Needed 60,000 times a year, this compound gear links two acetal gears in a greased toy gearbox and turns on a fixed 2 mm steel pin between faces 12.2 mm apart. From the middle of that gap, a 10-tooth pinion (profile shift +0.3) is free from 1.5 to 5.5 mm on an axis 9 mm away, and a 30-tooth wheel (shift −0.3) lies from −4.7 to −1.7 mm on an axis 10.5 mm away; both are module 0.5, 20°, and the wheel's teeth are pushed with up to 7.3 N. When its clutch slips, the 30-tooth wheel rides up to 0.6 mm towards the middle. A gear 9.95 mm across passes from −1.5 to 1.5 mm on the pinion's axis, a worm reaches 2.73 mm to either side of the middle, and a spring and collar 6.6 mm across turn on the 30-tooth wheel's axis.

The centre distances fix the teeth: 9 mm with 10 teeth asks for 26, and 10.5 mm with 30 asks for 12. A plain 12-tooth pinion would be undercut, so it is shifted by +0.3 and the 26-tooth wheel by −0.3, to match their mates.

PA6 suits the acetal neighbours, and moulding forms both gears as one piece. The pinion's teeth see 7.3 / (3 × 0.5 × 0.245) = 20 MPa. They run on to −0.8 mm, so the neck stays 0.3 mm clear of the 30-tooth wheel when the clutch slips. The 26-tooth wheel is 2.3 mm wide and starts 3.2 mm from the middle, past the worm. It is 13.65 mm across and passes the 6.6 mm collar by 0.4 mm. Between the two gears a neck of 7.4 mm keeps clear of the passing gear.

Hubs of 4 mm run out to 12 mm overall, so only small faces rub at the ends. The bore is cored from both ends and is narrowest, 2.1 mm, in the middle. A recess 0.6 mm deep thins the wheel's web.

CAD program (build123d, mm):

```python
"""Second gear. Second wheel and second pinion."""

import math
from build123d import *

DRAFT = 0.6  # degrees, on the neck and hubs, and in the bore
THRUST_X = 6.1
MODULE, PRESSURE, ADDENDUM, BACKLASH, SHIFT = 0.5, 20, 0.95, 0.1, 0.3
SECOND_WHEEL = 26
SECOND_PINION = 12
GEAR_HUB = 4
GEAR_BORE = 2.1
GEAR_DISH = 0.6
AXIAL_PLAY = 0.1  # at each end of a gear or shaft
GEAR_END = THRUST_X - AXIAL_PLAY
SECOND_FACE, SECOND_FACE_X, OUTPUT_FACE_X = 2.3, 3.2, -4.7
SECOND_NECK_D, SECOND_NECK_X = 7.4, -0.8
ON = (Align.CENTER, Align.CENTER, Align.MIN)
SIDES = (1, -1)


def level(z, way=1):
    """A horizontal plane at height z that faces up (1) or down (-1)."""
    return Plane((0, 0, z), x_dir=(1, 0, 0), z_dir=(0, 0, way))


def boss(x, y, d, z0, z1, draft=DRAFT):
    """A drafted round boss or core pin that has its full diameter at z0."""
    way = 1 if z1 > z0 else -1
    with BuildPart() as pin:
        with Locations(Location((x, y, z0), (0 if way > 0 else 180, 0, 0))):
            Cone(d / 2, d / 2 - abs(z1 - z0) * math.tan(math.radians(draft)), abs(z1 - z0), align=ON)
    return pin.part


def involute(angle):
    return math.tan(angle) - angle


def teeth(count, shift=0):
    """The outline of an involute spur gear with a tooth on +x."""
    pressure, pitch = math.radians(PRESSURE), MODULE * count / 2
    base, tip, root = pitch * math.cos(pressure), pitch + MODULE * (ADDENDUM + shift), pitch - MODULE * (1.25 - shift)
    thick = MODULE * (math.pi / 2 + 2 * shift * math.tan(pressure)) - BACKLASH / 2

    def flank(r, side, turn):
        a = turn + side * (thick / (2 * pitch) + involute(pressure) - involute(math.acos(min(base / r, 1))))
        return r * math.cos(a), r * math.sin(a)

    foot, step = max(base, root), 2 * math.pi / count
    with BuildSketch() as outline:
        with BuildLine():
            for turn in (k * step for k in range(count)):
                for side in SIDES:
                    ThreePointArc(*[flank(r, side, turn) for r in (foot, (foot + tip) / 2, tip)])
                    if root < foot:
                        Line(flank(root, side, turn), flank(foot, side, turn))
                Line(flank(tip, -1, turn), flank(tip, 1, turn))
                Line(flank(root, 1, turn), flank(root, -1, turn + step))
        make_face()
    return outline.sketch


def dish(inner, outer, z, way):
    """A ring-shaped recess that thins a wheel's web."""
    with BuildPart() as recess:
        with BuildSketch(level(z, way)):
            Circle(outer / 2)
            Circle(inner / 2, mode=Mode.SUBTRACT)
        extrude(amount=GEAR_DISH)
    return recess.part


def pin_bore(end):
    """Half of a gear's bore, cored from that end to the middle, where it is narrowest."""
    wide = GEAR_BORE + 2 * GEAR_END * math.tan(math.radians(DRAFT))
    with BuildPart() as bore:
        add([boss(0, 0, wide, end * GEAR_END, 0), boss(0, 0, wide + 0.3, end * GEAR_END, end * (GEAR_END - 0.4), 45)])
    return bore.part


with BuildPart() as gear:
    extrude(Pos(0, 0, SECOND_FACE_X) * teeth(SECOND_WHEEL, -SHIFT), amount=SECOND_FACE)
    add(boss(0, 0, SECOND_NECK_D, SECOND_FACE_X, SECOND_NECK_X))
    extrude(Pos(0, 0, SECOND_NECK_X) * teeth(SECOND_PINION, SHIFT), amount=OUTPUT_FACE_X - SECOND_NECK_X)
    add([boss(0, 0, GEAR_HUB, SECOND_FACE_X, GEAR_END), boss(0, 0, GEAR_HUB, OUTPUT_FACE_X, -GEAR_END)])
    add([dish(GEAR_HUB + 0.8, MODULE * SECOND_WHEEL - 4, SECOND_FACE_X + SECOND_FACE, -1), *[pin_bore(end) for end in SIDES]], mode=Mode.SUBTRACT)

result = gear.part
```
